A servo motor without a housing needs a solid body round its wound core. Heights are from the body's front face.
- Core: steel from 6.8 to 64.8 mm, a cross 57.4 mm across with 37.4 mm arms, bore 28.5 mm; coil ends from 2.2 to 69.4 mm; circuit board to 70.6 mm
- Three solder posts on the board, radius 22.5 mm, tops at 73.8 mm, must stay reachable from the rear
- Four tubes, 4.8 mm before the core and 4.74 mm behind it, at (±25.5, ±15.5) pass through and take all clamping load
- Brackets: faces at −0.2 and 76.8 mm, with sealant between; spigots 39.96 mm wide reaching 2.2 mm, and 33.96 mm reaching 72.8 mm
- Four 1.9 mm cores enter from the +x side, under a cover held by M3 screws at y ±9.3, height 71.3 mm
- Three of them go to the posts; the fourth, the earth core, runs round the axis to a tag and screw on the rear bracket, at radius 21.5 mm, which reach down to 73.45 mm
- Outside: cross 60 mm across, 40 mm arms
- 54 W of copper loss, winding to 136 °C; IP67

Make 20,000 a year.

Air round the coils would trap the 54 W, so resin fills it. I use a mineral-filled, heat-conducting polyester, entered in the parts list as bakelite and moulded at low pressure to spare the wires. As a thermoset it doesn't soften at 136 °C.

The skin over the steel is 1.3 mm. The body is 76.6 mm long, which leaves 0.2 mm at each end for sealant, so the tubes and not the resin take the bolts' load.

The two seats, 40 mm and 34 mm, are bored after moulding, true to the core, because they set the rotor's air gap.

At the rear a ring groove 4.8 mm deep leaves 1.2 mm of resin over the board and 2 mm of each post standing free. It also gives a long core room to lie round the axis. A window of 8.6 × 2.3 mm lets the four cores in side by side. Two pockets, 4 mm wide and 5 mm deep, hold moulded-in brass inserts for the cover's screws.

CAD program (CadQuery, mm):

```python
"""Stator moulding.

z runs to the rear from the body's front face. Sizes ending in _AT are taken from the motor's mounting face, 11.2 mm before it.
"""

import math
import cadquery as cq

FRAME = 60
ARM = 40  # width of each arm of the cross section
ARM_LEAN = 0.3  # the arms widen by this toward their roots
EDGE_R, HOLLOW_R = 2, 5
STATOR_AT = 11
REAR_AT = 88
SEAL_T = 0.2  # liquid gasket in both seams: it cures in the gap and seals by its bond, without squeeze
RESIN_AT, STATOR_L = STATOR_AT + SEAL_T, REAR_AT - STATOR_AT - 2 * SEAL_T
SEAM_CHAMFER, LEAD_IN = 0.3, 0.4
MOULD_DRAFT, BORE_DRAFT = 1, 0.5
BOLT_PLACE = (25.5, 15.5)
BOLTS = [(i * BOLT_PLACE[0], j * BOLT_PLACE[1]) for i, j in ((1, 1), (-1, 1), (-1, -1), (1, -1))]
TUBE_D = 4.8
TUBE_SEAT = 1.5
TUBE_AT, TUBE_L = STATOR_AT - TUBE_SEAT, REAR_AT - STATOR_AT + 2 * TUBE_SEAT
TUBE_GRIP = 4
TUBE_STEM_D = 4.74
FRONT_SPIGOT_D = 40
FRONT_SPIGOT_L = 2.4
LAMINATION_T, LAMINATIONS, STACK_AT = 0.5, 116, 18
STACK_L = LAMINATION_T * LAMINATIONS
TUBE_LAND = STACK_AT + TUBE_GRIP - TUBE_AT
TEETH = 12
TOOTH_W = 4.6
BORE_D = 28.5
SLOT_IN, SLOT_OUT = 15.7, 25.9  # floor and roof of a slot, from the axis
BRIDGE, SLOT_MOUTH = 0.5, 2.6
SKIN = 1.3  # resin over the yoke
BOBBIN_WALL, BOBBIN_END, BOBBIN_OUT, CHEEK_R = 0.8, 4.6, SLOT_OUT - 0.1, 3.5
BOBBIN_LOW = 2.5  # the inner cheek's front end, which clears the front bearing's boss
CHEEK_ROOT = BOBBIN_WALL + 0.1
GATE_ROOM = 0.1
WIRE_D = 0.56
TAILS = ((17, 18.3), (24.6, 23.6))
TAIL_SIDE = -3.2
LINK_BOARD_OD = 50.6
LINK_BOARD_T = 1.2
LINK_BOARD_AT = STACK_AT + STACK_L + BOBBIN_END
POST_R = 22.5
POST_ANGLES = (-21, -7, 7)
POST_D = 1
POST_COLLAR = (1.8, 0.5)
POST_H = 3.2
RESIN_BORE = BORE_D + 0.2  # the mandrel's shoulders shut on the core's faces
POCKET, BOARD_COVER = (18.5, 24.6), 1.2  # a ring groove for the posts and the earth core; resin covers the whole board
LOBE_X, LOBE_W = 26.6, 11.6  # where the cores fan out behind the window
WINDOW_W, WINDOW_H = 8.6, 2.3
INSERT_D = 4
INSERT_L = 5
REAR_SPIGOT_D = 34
REAR_SPIGOT_L = 4
WINDOW_R = 2
POWER_AT = 63
POWER_SCREW_XY = (19.5, 9.3)


def polar(r, angle):
    return r * math.cos(math.radians(angle)), r * math.sin(math.radians(angle))


def slope(angle):
    return math.tan(math.radians(angle))


def cross(high, inset=0):
    """A length of the body's section, drawn in by inset."""
    half, arm = FRAME / 2 - inset, ARM / 2 - inset
    quarter = [(half, arm), (arm + ARM_LEAN, arm + ARM_LEAN), (arm, half)]
    corners = [(x * c - y * s, x * s + y * c) for c, s in ((1, 0), (0, 1), (-1, 0), (0, -1)) for x, y in quarter]
    return (
        cq.Workplane("XY")
        .polyline(corners).close()
        .extrude(high)
        .edges("|Z").edges("not (>X or <X or >Y or <Y)").fillet(HOLLOW_R + inset)
        .edges("|Z").edges(">X or <X or >Y or <Y").fillet(EDGE_R - inset)
    )


def revolved(profile):
    """A half section, given as radius and z, revolved about the axis."""
    return cq.Workplane("XZ").polyline(profile).close().revolve(360, (0, 0), (0, 1))


def drafted(plane, wide, high, r, deep, angle):
    """A rounded rectangle extruded from the plane, narrowing by the draft angle."""
    outline = cq.Sketch().rect(wide, high).vertices().fillet(r)
    return cq.Workplane(plane).placeSketch(outline).extrude(deep, taper=angle)


def toothed_prism(flat, high):
    """A prism with one flat to each tooth, at this distance from the axis."""
    return (
        cq.Workplane("XY")
        .polygon(TEETH, 2 * flat / math.cos(math.pi / TEETH))
        .extrude(high)
        .rotate((0, 0, 0), (0, 0, 1), 180 / TEETH)
    )


STACK_Z, LINK_BOARD_Z = STACK_AT - RESIN_AT, LINK_BOARD_AT - RESIN_AT  # heights in the moulding
BOARD_TOP = LINK_BOARD_Z + LINK_BOARD_T
TERMINALS = BOARD_TOP + BOARD_COVER
INSERTS = [(side * POWER_SCREW_XY[1], POWER_AT + POWER_SCREW_XY[0] - RESIN_AT) for side in (-1, 1)]


def folded_tails():
    """Both ends of a coil as they lie on the connection board, each from its notch to its land."""
    tails = cq.Workplane("XY")
    for rise, land in TAILS:
        length = math.hypot(land - rise, TAIL_SIDE)
        angle = math.degrees(math.atan2(-TAIL_SIDE, land - rise))
        tails = tails.union(
            cq.Workplane("XY", origin=((rise + land) / 2, TAIL_SIDE / 2, BOARD_TOP))
            .slot2D(length + WIRE_D, WIRE_D, angle)
            .extrude(WIRE_D)
        )
    return tails


def wound_core():
    """Core, tubes, coils, board and posts as they go into the mould, with the bore filled.
    Resin runs through the slots' mouths; that between the coils is drawn as part of them"""
    low, high, inner, corner = STACK_Z - BOBBIN_LOW - GATE_ROOM, STACK_Z - BOBBIN_END - GATE_ROOM, SLOT_IN - 0.05, BOBBIN_OUT + 0.35
    ends = [(inner, low), (SLOT_IN + 2, low), (BOBBIN_OUT - CHEEK_ROOT, high), (corner, high), (corner + 1, high + CHEEK_R),
            (corner + 1, LINK_BOARD_Z - CHEEK_R), (corner, LINK_BOARD_Z), (inner, LINK_BOARD_Z)]
    coils = toothed_prism(BOBBIN_OUT, STATOR_L).intersect(revolved(ends))
    stack = cross(STACK_L, SKIN).translate((0, 0, STACK_Z))
    mouths = (
        cq.Workplane("XY")
        .polarArray(BORE_D / 2 + BRIDGE + TOOTH_W / 2, 180 / TEETH, 360, TEETH)
        .rect(TOOTH_W, SLOT_MOUTH)
        .extrude(STACK_L)
        .intersect(toothed_prism(SLOT_IN, STACK_L))
        .translate((0, 0, STACK_Z))
    )
    board = cq.Workplane("XY", origin=(0, 0, LINK_BOARD_Z)).circle(LINK_BOARD_OD / 2).circle(inner).extrude(LINK_BOARD_T)
    core = coils.union(stack).cut(mouths).union(board)

    tails = folded_tails()
    for i in range(TEETH):
        core = core.union(tails.rotate((0, 0, 0), (0, 0, 1), i * 360 / TEETH))

    posts = cq.Workplane("XY", origin=(0, 0, BOARD_TOP)).pushPoints([polar(POST_R, a) for a in POST_ANGLES])
    core = core.union(posts.circle(POST_D / 2).extrude(POST_H))
    core = core.union(posts.circle(POST_COLLAR[0] / 2).extrude(POST_COLLAR[1]))

    tubes = cq.Workplane("XY", origin=(0, 0, TUBE_AT - RESIN_AT)).pushPoints(BOLTS)
    core = core.union(tubes.circle(TUBE_STEM_D / 2).extrude(TUBE_L))
    return core.union(tubes.circle(TUBE_D / 2).extrude(TUBE_LAND))


def terminal_pocket():
    deep = STATOR_L - TERMINALS
    lean = deep * slope(MOULD_DRAFT)
    outer = revolved([(0, STATOR_L), (POCKET[1], STATOR_L), (POCKET[1] - lean, TERMINALS), (0, TERMINALS)])
    island = revolved([(0, STATOR_L), (POCKET[0], STATOR_L), (POCKET[0] + lean, TERMINALS), (0, TERMINALS)])
    plane = cq.Plane(origin=(LOBE_X / 2, 0, STATOR_L), xDir=(1, 0, 0), normal=(0, 0, -1))
    lobe = drafted(plane, LOBE_X, LOBE_W, WINDOW_R, deep, MOULD_DRAFT)
    return outer.union(lobe).cut(island)


def moulding_end(rear):
    """The hollow at one end of the stator: the bore up to the core and the seat with its lead-in."""
    face, way = (STATOR_L, -1) if rear else (0, 1)
    deep = STATOR_L - STACK_Z - STACK_L if rear else STACK_Z
    seat, floor = (REAR_SPIGOT_D / 2, REAR_SPIGOT_L) if rear else (FRONT_SPIGOT_D / 2, FRONT_SPIGOT_L)
    profile = [(0, 0), (seat + LEAD_IN, 0), (seat, LEAD_IN), (seat, floor),
               (RESIN_BORE / 2 + slope(BORE_DRAFT) * (deep - floor), floor), (RESIN_BORE / 2, deep), (0, deep)]
    return revolved([(r, face + way * z) for r, z in profile])


def moulding_window():
    plane = cq.Plane(origin=(FRAME / 2, 0, TERMINALS + WINDOW_H / 2), xDir=(0, 1, 0), normal=(-1, 0, 0))
    return drafted(plane, WINDOW_W, WINDOW_H, 0.8, FRAME / 2 - POCKET[1], BORE_DRAFT)


def stator_outside():
    return cross(STATOR_L).faces("|Z").edges().chamfer(SEAM_CHAMFER)


moulding = stator_outside()
for room in (moulding_end(False), moulding_end(True), terminal_pocket(), moulding_window(), wound_core()):
    moulding = moulding.cut(room)

inserts = cq.Workplane("YZ", origin=(FRAME / 2, 0, 0)).pushPoints(INSERTS).circle(INSERT_D / 2).extrude(-INSERT_L)

result = moulding.cut(inserts)
```
